In the first station of a progressive die, one lower cutting tool notches a corner of the coming blank and pierces a pilot hole. The strip is 2 mm ferritic stainless. Sizes are from the strip's centre line (x) and the die's entry face (y).

- Notch: x 190 to 214, y 65 to 83, with 2.5 mm corners. Pilot hole: 10 mm, at x 242, y 105.
- The cutting face lies 38 mm above a flat, soft subplate, whose scrap openings are 3 mm larger all round than the cuts.
- A lifting plate moves 117 mm up and down around the tool. It can spare a window from x 119 to 281 and y 22 to 141, and gets stiffer if less is taken.
- Force: 111 mm of edge x 2 mm x 390 N/mm² = 87 kN.
- The edge is to be reground many times, and replaced without touching the subplate.
- One a year.

Only the edge wears, so this is a separate block of D2, 38 mm thick, on the soft subplate. It is milled, hardened and ground, and its openings are finished by wire.

Both openings are straight for 10 mm under the face, which is the stock for regrinding. Below that they widen by 1 mm a side, so that scrap drops freely. The subplate's openings are wider again, and leave no ledge to catch it.

Both openings are larger than the cuts by 0.15 mm a side, 7.5% of the strip's thickness: the pilot's is 10.3 mm, and the notch's 24.3 x 18.3 mm with 2.65 mm corners. A pierced hole takes the size of its punch, so in an opening of just the cut's size a 10 mm punch would have no cutting clearance and would spoil the edge, and the notch's punch likewise.

Three M10 screws hold the steel down. Their counterbores are 23 mm deep, so the heads lie 13 mm under the face and survive all the regrinding. Two 8 mm dowels keep the position once the steel has been set to its punches.

The outline is a six-sided shape with slanted corners, since a full rectangle would take more out of the lifting plate. Its corners are rounded by 7 mm. Two square pockets, 14 mm wide and 10 mm deep, are sunk into the face.

The part in build123d (millimetres):

```python
"""Corner steel."""

from build123d import *


class Thread:
    def __init__(self, pitch, clear, bore, head, key):
        self.pitch, self.clear, self.bore, self.head, self.key = pitch, clear, bore, head, key


class Fix:
    def __init__(self, size, length, seat, screws, dowel=0, dowels=()):
        self.size, self.length, self.seat = size, length, seat
        self.screws, self.dowel, self.dowels = screws, dowel, dowels


class FirstSteel:
    def __init__(self, outline, fix, openings):
        self.outline, self.fix, self.openings = outline, fix, openings

METRIC = {
    5: Thread(0.8, 5.5, 10, 8.5, 4), 6: Thread(1, 6.6, 11, 10, 5), 8: Thread(1.25, 9, 15, 13, 6),
    10: Thread(1.5, 11, 18, 16, 8), 12: Thread(1.75, 13.5, 20, 18, 10), 16: Thread(2, 17.5, 26, 24, 14),
    20: Thread(2.5, 22, 33, 30, 17), 30: Thread(3.5, 33, 48, 45, 22),
}
ROOT_R = 0.5  # inside corners and grinding reliefs of hardened pieces
FLIP = Rot(180, 0, 0)
STEEL_T = 38
WINDOW_R = 10
WINDOW_PLAY = 3
CUTTING_CLEARANCE = 0.15  # a side, between punch and opening: 7.5% of the 2 mm strip
CUTTING_LAND = 10
BACK_RELIEF = 1
OPENING_R = 2.5
RELIEF_R = 5.5
PILOT_X = 242
PILOT_D = 10
FIRST_PILOT_Y = 105
FEED_NOTCH, FEED_SLOT = (-275, 115, 30, 12), (-265, 106, 10, 30)
FIRST_STEELS = {
    "Corner steel": FirstSteel([(122, 25), (240, 25), (278, 63), (278, 138), (243, 138), (122, 98)],
                               Fix(10, 30, 15, [(200, 41), (140, 80), (262, 122)], 8, [(150, 45), (258, 76)]),
                               [(202, 74, 24, 18), (PILOT_X, FIRST_PILOT_Y, PILOT_D, PILOT_D)]),
    "Notch steel": FirstSteel([(-200, 25), (-102, 25), (-102, 108), (-200, 108)],
                              Fix(10, 30, 15, [(-118, 42), (-182, 42)], 8, [(-160, 46), (-114, 92)]), [(-163, 74, 46, 18)]),
    "Pilot steel": FirstSteel([(-287, 25), (-224, 25), (-224, 138), (-287, 138)],
                              Fix(10, 30, 15, [(-270, 42), (-240, 72)], 8, [(-272, 70), (-236, 127)]),
                              [FEED_NOTCH, FEED_SLOT, (-PILOT_X, FIRST_PILOT_Y, PILOT_D, PILOT_D)]),
}
KEY_POCKET, KEY_POCKET_DEPTH, KEY_POCKET_R = 14, 10, 2.5
KEY_POCKETS = {"Corner steel": [(176, 39), (224, 39)], "Notch steel": [(-140, 39)], "Pilot steel": [(-240, 39)]}


def on(z, points, dy=0):
    """Places at height z, each from x, y and perhaps a turn."""
    return [Location((x, y + dy, z), (0, 0, turn[0] if turn else 0)) for x, y, *turn in points]


def spots(places, points):
    return [at * Pos(x, y) for at in places for x, y in points]


def screw_holes(fix, top, places=(Location(),), dowels=True, root=0):
    """Counterbored screw holes and reamed dowel holes through a piece of that height."""
    thread, tops = METRIC[fix.size], [at * Pos(0, 0, top) for at in places]
    bores(spots(tops, fix.screws), thread.clear, top)
    if top > fix.seat:
        bores(spots(tops, fix.screws), thread.bore, top - fix.seat, root)
    if dowels:
        bores(spots(tops, fix.dowels), fix.dowel, top)


def hollow(floor, depth, root):
    """The room over a pocket's floor, with a radius where floor and wall meet."""
    with BuildPart() as room:
        raise_up(floor, depth)
        if root:
            fillet(room.edges().group_by(Axis.Z)[0], root)
    return room.part


def sink(places, shape, depth, root=0):
    """A pocket of that shape under each place."""
    room = Pos(0, 0, -depth) * hollow(shape, depth, root)
    with Locations(*places):
        add(room, mode=Mode.SUBTRACT)


def bores(places, d, depth, root=0):
    if places:
        sink(places, openings([(0, 0, d, d)], 0), depth, root)


def outline(points, radius=0):
    with BuildSketch() as shape:
        with BuildLine():
            Polyline(*points, close=True)
        make_face()
        if radius:
            fillet(shape.vertices(), radius)
    return shape.sketch


def openings(rows, radius):
    """Rounded openings (x, y, width, length); one as long as it is wide is round."""
    with BuildSketch() as shape:
        for x, y, w, l in rows:
            with Locations((x, y)):
                Circle(w / 2) if w == l else RectangleRounded(w, l, radius)
    return shape.sketch


def raise_up(sketch, height, z=0, mode=Mode.ADD):
    extrude(Pos(0, 0, z) * sketch, height, dir=(0, 0, 1), mode=mode)


def cut_up(sketch, height, z=0):
    raise_up(sketch, height, z, Mode.SUBTRACT)


def relief_plan(w, l):
    return openings([(0, 0, w + 2 * BACK_RELIEF, l + 2 * BACK_RELIEF)], RELIEF_R if w / 2 + BACK_RELIEF > RELIEF_R else OPENING_R + BACK_RELIEF)


def cutting_openings(rows, height):
    """Openings that clear the punches of these cuts, straight for the life of the edge, and wider below so that the scrap falls."""
    rows = [(x, y, w + 2 * CUTTING_CLEARANCE, l + 2 * CUTTING_CLEARANCE) for x, y, w, l in rows]
    cut_up(openings(rows, OPENING_R + CUTTING_CLEARANCE), height)
    for x, y, w, l in rows:
        sink([Pos(x, y) * FLIP], relief_plan(w, l), height - CUTTING_LAND, ROOT_R)


def key_pocket():
    with BuildSketch() as shape:
        RectangleRounded(KEY_POCKET, KEY_POCKET, KEY_POCKET_R)
    return shape.sketch


name = "Corner steel"

steel = FIRST_STEELS[name]
with BuildPart() as p:
    raise_up(outline(steel.outline, WINDOW_R - WINDOW_PLAY), STEEL_T)
    cutting_openings(steel.openings, STEEL_T)
    sink(on(STEEL_T, KEY_POCKETS[name]), key_pocket(), KEY_POCKET_DEPTH, ROOT_R)
    screw_holes(steel.fix, STEEL_T, root=ROOT_R)

result = p.part
```
